The bottom block of a 2 t hoist hangs in two falls of chain and carries the hook. It has a cheek on each side; 400 cheeks a year.

Datum: the axis of the chain wheel.
- The wheel's axle has ends 17.95 mm across and 8 mm long, with 25 mm shoulders that hold the cheeks 36 mm apart.
- The hook's holder turns on a second axle with the same ends, 70 mm below.
- A bolt through each axle clamps the cheeks, under 30 mm washers.
- The chain on its wheel reaches 45 mm from the axis. It must not be able to jump off sideways, nor catch fingers there.

At proof load the hook pulls with 24.5 kN, shared by both cheeks. The block gets knocked about and left outdoors.

Each cheek is a link in tension between two axles, and also a guard for the chain. One flat plate can be both, so it is laser-cut from 8 mm S355, as thick as the axle ends are long.

The outline is drawn tight round two circles. The upper has a 48 mm radius and covers the chain on its wheel by 3 mm. The lower, 22 mm, is sized for strength. Beside its hole 26 mm of width remains, so at proof the stress is 12,260/(26 × 8) = 59 MPa. The axle presses on the hole with 12,260/(17.95 × 8) = 85 MPa.

Both 18 mm holes are cut undersize and reamed in a jig. Close holes at an equal distance keep the two axles parallel, and so share the load between the cheeks. The outline has no corners to catch or dent. Paint protects it.

The part in CadQuery (millimetres):

```python
"""Block cheek."""

from math import asin, cos, sin
import cadquery as cq

THIN = 8
STAY_HOLE = 18
BLOCK_R, BLOCK_DROP = 48, 70
TAIL_R = 22

# The outline drawn tight round two circles
a = asin((BLOCK_R - TAIL_R) / BLOCK_DROP)
block_x, block_y = BLOCK_R * cos(a), -BLOCK_R * sin(a)
tail_x, tail_y = TAIL_R * cos(a), -BLOCK_DROP - TAIL_R * sin(a)

cheek = (
    cq.Workplane("XY")
    .moveTo(block_x, block_y)
    .threePointArc((0, BLOCK_R), (-block_x, block_y))
    .lineTo(-tail_x, tail_y)
    .threePointArc((0, -BLOCK_DROP - TAIL_R), (tail_x, tail_y))
    .close()
    .pushPoints([(0, 0), (0, -BLOCK_DROP)])
    .circle(STAY_HOLE / 2)
    .extrude(THIN)
)

result = cheek
```
